Hold a round underwater motor in the middle of a water duct while blocking as little flow as possible. The motor is 76 mm in diameter and the duct's bore is 175 mm. Measured from the rear face of the motor's housing, that housing ends at 120 mm, two M6 threads lie opposite each other in its side at 106 mm, and four M5 screws come in through the duct wall in the same plane, at 45 degrees to the M6 threads. These reach 13.5 to 14.5 mm inside the bore. The propeller pushes with up to 400 N either way and the motor's torque peaks at 5.5 N m. It runs in seawater against an anodised motor body; 200 a year.

The spider passes 400 N and 5.5 N m from motor to duct, and everything it adds stands in the flow. Acetal needs no coating and does not corrode the anodised body. It is milled from 28 mm plate, rounded from both sides.

A collar with a 6 mm wall fits round the motor with 0.05 mm of play, from 92 to 120 mm along it. Two countersunk M6 screws hold it with their heads flush.

Four struts run to the duct, 10 mm wide across the flow and 28 mm deep along it, with 4 mm edge radii. Thrust is 100 N a strut on a 43 mm lever, about 4 MPa in bending. Radii of 8 mm join struts and collar. The strut ends stop 0.1 mm short of the duct wall and have M5 threads 17 mm deep, cut straight into the acetal.

The part in CadQuery (millimetres):

```python
"""Motor spider. The collar that holds a motor, on four struts."""

import math
import cadquery as cq

PITCH = {3: 0.5, 4: 0.7, 5: 0.8, 6: 1, 8: 1.25, 12: 1.75}
TAP_DRILL = {3: 2.5, 4: 3.3, 5: 4.2, 6: 5, 8: 6.8, 12: 10.2}
CLEAR = {3: 3.4, 4: 4.5, 5: 5.5, 6: 6.6, 8: 9}
SUNK_HEAD = 2.24  # ISO 10642 head, in diameters
DUCT_BORE, DUCT_OD = 175, 180  # DIN 4740 PVC duct, 180 x 2.5
MOTOR_R = 38
COLLAR_Z, COLLAR_L, COLLAR_R, COLLAR_SCREW_Z = 92, 28, 44, 106
STRUT_T, STRUT_ROUND, STRUT_TAP, STRUT_ANGLES = 10, 4, 17, (45, 135, 225, 315)


def tap_drill_depth(size, depth):
    return depth + 3 * PITCH[size]


def tapped(size, depth, r, z, point=118):
    """A blind thread's room, from x = r towards the z axis.

    The thread is drawn at its major diameter, over the rest of the tap drill's hole.
    """
    drill_r = TAP_DRILL[size] / 2
    drill_end = r - tap_drill_depth(size, depth)
    tip = drill_r / math.tan(math.radians(point / 2))
    return (
        cq.Workplane("XY", origin=(0, 0, z))
        .polyline([
            (r, 0),
            (r, size / 2),
            (r - depth, size / 2),
            (r - depth, drill_r),
            (drill_end, drill_r),
            (drill_end - tip, 0),
        ])
        .close()
        .revolve(360, (0, 0), (1, 0))
    )


def at_collar(e):
    c = e.Center()
    return math.hypot(c.x, c.y) < COLLAR_R + 1 and abs(c.y) > 1


base = cq.Workplane("XY", origin=(0, 0, COLLAR_Z))

spider = base.circle(COLLAR_R).extrude(COLLAR_L)
for turn in STRUT_ANGLES[:2]:
    strut = base.rect(DUCT_OD, STRUT_T).extrude(COLLAR_L)
    spider = spider.union(strut.rotate((0, 0, 0), (0, 0, 1), turn))

spider = (
    spider.edges("|Z").filter(at_collar).fillet(8)
    .intersect(base.circle(DUCT_BORE / 2 - 0.1).extrude(COLLAR_L))
    .faces("|Z").edges().fillet(STRUT_ROUND)
    .cut(base.circle(MOTOR_R + 0.05).extrude(COLLAR_L))
)

# collar screws
for s in (-1, 1):
    side = cq.Plane(origin=(0, s * COLLAR_R, COLLAR_SCREW_Z), xDir=(1, 0, 0), normal=(0, s, 0))
    spider = (
        spider.copyWorkplane(cq.Workplane(side))
        .pushPoints([(0, 0)])
        .cskHole(CLEAR[6], SUNK_HEAD * 6, 90, depth=COLLAR_R - MOTOR_R + 1)
    )

# spider screws
screw = tapped(5, STRUT_TAP, DUCT_BORE / 2, COLLAR_SCREW_Z)
for a in STRUT_ANGLES:
    spider = spider.cut(screw.rotate((0, 0, 0), (0, 0, 1), a))

result = spider
```
